This part carries a spinning reel on a fishing rod's tube, 23.5 mm across, in a 130 mm gap between two grips. Distances run from the gap's rear end. A hand nut, 19 mm long, has a 28 × 2.5 mm thread, 0.65 mm deep, in its rear 10 mm and a 28.4 mm bore ahead; its rear face must travel from 0 to 50 mm and stop. It pushes a 17 mm long hood of 28.6 mm bore, whose inner rib, 2.5 mm in radius and centred 15.8 mm off the axis opposite the reel, must keep it from turning. A fixed hood, 28.6 mm in bore and 0.5 mm thick, covers 113 to 130 mm. Both hoods' roofs are 16.4 mm off the axis at the mouth and fall inward at 8 degrees. The reel's hollow foot is 12 to 16 mm wide, with toes 1.4 to 2 mm thick. It's used wet; 50,000 a year.

Thread, bed and guide groove all belong on one piece, so this is a single moulding in PA6-GF30, stiff enough for thin walls. A split tool forms the outside. Two cores meet at a 23.6 mm waist, 60 mm from the rear, and the bore opens half a degree each way from there; glue fills the difference.

The thread covers the first 60 mm and ends in a plain 28 mm band, 18 mm long. The nut's bored front passes over the band, but its thread can't, which stops it at 50 mm.

On the reel's side a 17 mm wide bed, 13.25 mm in radius, is cut below the thread's root. It leaves 3.15 mm under the hoods' mouths, and the falling roofs wedge the toes. Opposite, a groove 87 mm long takes the rib with 0.15 mm of clearance, through thread and band. The front boss is 28.35 mm across, for glue in the fixed hood, and is cut away for 13.5 mm to admit the toe.

The part in FreeCAD (millimetres):

```python
"""Seat body."""

from math import radians, tan

import FreeCAD as App
import Part
from FreeCAD import Vector

GLUE = 0.25
DRAFT = tan(radians(0.5))
CORNER = 2  # inside radius of the fixed hood's front corner, in thicknesses
SEAT_L = 130
PITCH = 2.5
THREAD_CREST = 0.7
THREAD_DEPTH, THREAD_FLANK = 0.65, 0.5  # shallow, as the nut's matching thread is stripped off a core that doesn't unscrew
SEAT_D, SEAT_THREAD_D, SEAT_THREAD_L = 26.8, 28, 60
BAND_L = 18  # the thread ends in a plain band, which stops the nut and guides the hood's key up to there
SEAT_WAIST_Z, SEAT_WAIST_D = 60, 23.6
BED_R, BED_W, TOE_ROOM = 13.25, 17, 13.5  # the bed of the reel's hollow foot is free of thread
HOOD_T, HOOD_BORE, HOOD_L = 0.5, 28.6, 17
POCKET_X = 3.9
KEY_R = 2.5
KEY_X = -15.8
KEY_PLAY = 0.15
NUT_L = 19
NUT_Z = 2 * PITCH
NUT_THREAD_L = 10  # ahead of its thread the nut is bored out, and passes over the band
NUT_TRAVEL = SEAT_THREAD_L - NUT_Z - NUT_THREAD_L


def cylinder(r, length, z=0):
    """An upright cylinder from the height z, with its seam on the key's side."""
    body = Part.makeCylinder(r, length, Vector(0, 0, z))
    return body.rotated(Vector(0, 0, 0), Vector(0, 0, 1), 180)


def threaded(d, length):
    """A right-hand threaded rod."""
    screw = cylinder(d / 2, length)
    for turn in range(-1, int(length / PITCH) + 2):
        screw = screw.cut(thread_groove(d / 2 - THREAD_DEPTH, turn * PITCH))
    return screw


def thread_groove(root, z):
    """One turn of the groove, from the height z."""
    half, reach = (PITCH - THREAD_CREST) / 2 - THREAD_FLANK, 1.3
    mouth, top = half + reach * THREAD_FLANK, root + reach * THREAD_DEPTH
    corners = [Vector(root, 0, -half), Vector(top, 0, -mouth),
               Vector(top, 0, mouth), Vector(root, 0, half)]
    profile = Part.makePolygon(corners + corners[:1])
    path = Part.Wire(Part.makeHelix(PITCH, PITCH, root))
    groove = path.makePipeShell([profile], True, True)
    return groove.translated(Vector(0, 0, z))


def seat_bore():
    """Two drafted cores meet at the waist."""
    waist, end = SEAT_WAIST_D / 2, SEAT_L - HOOD_T
    lower = Part.makeCone(waist + DRAFT * SEAT_WAIST_Z, waist, SEAT_WAIST_Z)
    upper = Part.makeCone(waist, waist + DRAFT * (end - SEAT_WAIST_Z), end - SEAT_WAIST_Z,
                          Vector(0, 0, SEAT_WAIST_Z))
    return lower.fuse(upper)


def bed_cut(length):
    block = Part.makeBox(SEAT_D, BED_W, length, Vector(0, -BED_W / 2, 0))
    return block.cut(cylinder(BED_R, length))


end, boss, boss_z = SEAT_L - HOOD_T, (HOOD_BORE - GLUE) / 2, SEAT_L - HOOD_L
pocket = Part.makeBox(SEAT_D, HOOD_BORE, TOE_ROOM, Vector(POCKET_X, -HOOD_BORE / 2, boss_z))
core = Part.makeCylinder(SEAT_D / 2, boss_z + TOE_ROOM - SEAT_THREAD_L, Vector(0, 0, SEAT_THREAD_L))
keyway = Part.makeCylinder(KEY_R + KEY_PLAY, NUT_Z + NUT_TRAVEL + NUT_L + HOOD_L + 1, Vector(KEY_X, 0, 0))

seat = Part.makeCylinder(boss, end - boss_z, Vector(0, 0, boss_z))
rim = max(seat.Edges, key=lambda edge: edge.CenterOfMass.z)
seat = seat.makeFillet((CORNER + 1) * HOOD_T, [rim])
seat = seat.cut(pocket)
seat = seat.fuse(core)
seat = seat.fuse(cylinder(SEAT_THREAD_D / 2, BAND_L, SEAT_THREAD_L))
seat = seat.fuse(threaded(SEAT_THREAD_D, SEAT_THREAD_L))
seat = seat.cut(bed_cut(boss_z + TOE_ROOM))
seat = seat.cut(keyway)
seat = seat.cut(seat_bore())

result = seat.removeSplitter()
Part.show(result)
```
